- Front wall of a welded bench-fixture case; 10 a year, indoors, handled daily.
- Datum: middle of the lower edge, on the outer face. X right, Z up, mm.
- Side walls: outer faces at x ±160, butting against the back of this wall. Their flanges under the button panels reach in to x ±148.
- Two button panels slope up rearward at 20° from z 78.5. Each has an M3 screw at x ±87, 7 up the slope.
- Between them a raised block spans x -68.5 to 75.5. Its 10 thick top plate lies on z 107 and starts 1.5 behind the datum face.
- A fascia on that plate is 115 wide, centred on x 3.5, with its lower edge at z 109.5.
- Handle: M4 screws at x ±56.5, z 28 and 50, pulling forward with 300 N. A separate channel behind the wall carries this to the sides.
- Latch keepers: 3 mm rivets at x ±110 and ±119, z 10.
- Strap post: M4 at x -154, z 37.

The wall has to close the front, carry both panels' lower edges and cover the raised block. One laser-cut and bent sheet of 1.2 mm DC01 does all three, and it welds and paints with the rest of the case. The channel takes the handle's pull, so the wall needn't be thicker.

Each panel rests on a 16 mm lip. It is bent back by only 70°, so that it lies parallel to the 20° slope. The lips stop at x ±146, 2 mm short of the side walls' flanges. Slots 1.5 mm wide free the ends of each bend, so the raised middle stays flat.

The middle rises to z 117 and hides the front of the top plate on either side of the fascia. Its notch leaves 0.4 mm round the fascia. The lips have 4.2 mm holes for pressed-in M3 nuts, because 1.2 mm is too thin to tap. Handle and strap post get 4.5 mm holes, the rivets 3.1.

The part in CadQuery (millimetres):

```python
"""Case front. The front wall, raised in the middle, with a lip under each button panel."""

from math import cos, radians, sin, tan
import cadquery as cq

CLEAR = {3: 3.4, 4: 4.5, 5: 5.5, 6: 6.6}
CLINCH_HOLE = {3: 4.2, 4: 5.4}
RIVET_HOLE = 3.1
RIGHT = (1, 0, 0)


def pair(x, y, middle=0):
    """Two points, left and right of a middle line."""
    return [(middle - x, y), (middle + x, y)]


WIDTH = 320
CASE_T, CASE_H, WALL_H, SLOPE = 1.2, 107, 78.5, 20
CASE_BEND = 2 * CASE_T  # outside radius
LIP = 16
LIP_X = 146
BLOCK_X, BLOCK_W = 3.5, 144
BLOCK_EDGES = (BLOCK_X - BLOCK_W / 2, BLOCK_X + BLOCK_W / 2)
PANEL_LOW_SCREWS = pair(87, 7)
STRAP_POST = (-154, 37)
HANDLE_X = 56.5
HANDLE_Z = 39
HANDLE_FIXINGS = (-11, 11)
HANDLE_SCREWS = [p for z in HANDLE_FIXINGS for p in pair(HANDLE_X, HANDLE_Z + z)]
LATCH_X = 114.5
KEEPER_FIXINGS = pair(4.5, 10)
KEEPER_RIVETS = [(side * LATCH_X + x, z) for side in (-1, 1) for x, z in KEEPER_FIXINGS]
NOSE_T = 10
FASCIA_W = 115
FASCIA_Z = 2.5


def slope_plane(x=0, y=0, z=0):
    """The underside of the button panels, from the top of the front wall."""
    return cq.Plane((x, y, z + WALL_H), RIGHT, (0, -sin(radians(SLOPE)), cos(radians(SLOPE))))


def fold(start, length, leg, t, angle=90):
    """A flange of inside radius t, along x from start, on the sheet's inner face; leg is the flat beyond its bend."""

    def on_bend(r, a):
        return (t - r * cos(radians(a)), r * sin(radians(a)))

    return (
        cq.Workplane("YZ", origin=start)
        .threePointArc(on_bend(t, angle / 2), on_bend(t, angle))
        .polarLine(leg, 90 - angle)
        .polarLine(t, 180 - angle)
        .polarLine(-leg, 90 - angle)
        .threePointArc(on_bend(2 * t, angle / 2), (-t, 0))
        .close()
        .extrude(length)
    )


setback = CASE_BEND * tan(radians(90 - SLOPE) / 2)
lip_z, relief = WALL_H - setback, 1.5
lips = [(-LIP_X, BLOCK_EDGES[0] - relief), (BLOCK_EDGES[1] + relief, LIP_X)]

block_top = CASE_H + NOSE_T
notch_x, notch_z = (FASCIA_W + 0.8) / 2, CASE_H + FASCIA_Z - 0.4
front = (
    cq.Workplane("XZ")
    .polyline(
        [
            (-WIDTH / 2, 0),
            (WIDTH / 2, 0),
            (WIDTH / 2, WALL_H),
            (BLOCK_EDGES[1], WALL_H),
            (BLOCK_EDGES[1], block_top),
            (BLOCK_X + notch_x, block_top),
            (BLOCK_X + notch_x, notch_z),
            (BLOCK_X - notch_x, notch_z),
            (BLOCK_X - notch_x, block_top),
            (BLOCK_EDGES[0], block_top),
            (BLOCK_EDGES[0], WALL_H),
            (-WIDTH / 2, WALL_H),
        ]
    )
    .close()
    .extrude(-CASE_T)
)
for a, b in lips:
    front = (
        front.pushPoints([((a + b) / 2, lip_z + LIP / 2)])
        .rect(b - a, LIP)
        .cutBlind(-CASE_T)
        .pushPoints([(a - relief / 2, WALL_H), (b + relief / 2, WALL_H)])
        .slot2D(2 * (setback + relief), relief, 90)
        .cutBlind(-CASE_T)
    )
front = (
    front.pushPoints(HANDLE_SCREWS + [STRAP_POST])
    .circle(CLEAR[4] / 2)
    .cutBlind(-CASE_T)
    .pushPoints(KEEPER_RIVETS)
    .circle(RIVET_HOLE / 2)
    .cutBlind(-CASE_T)
)
for a, b in lips:
    front = front.union(fold((a, CASE_T, lip_z), b - a, LIP - setback, CASE_T, 90 - SLOPE))

panel_holes = (
    cq.Workplane(slope_plane())
    .pushPoints(PANEL_LOW_SCREWS)
    .circle(CLINCH_HOLE[3] / 2)
    .extrude(-CASE_BEND)
)

result = front.cut(panel_holes)
```
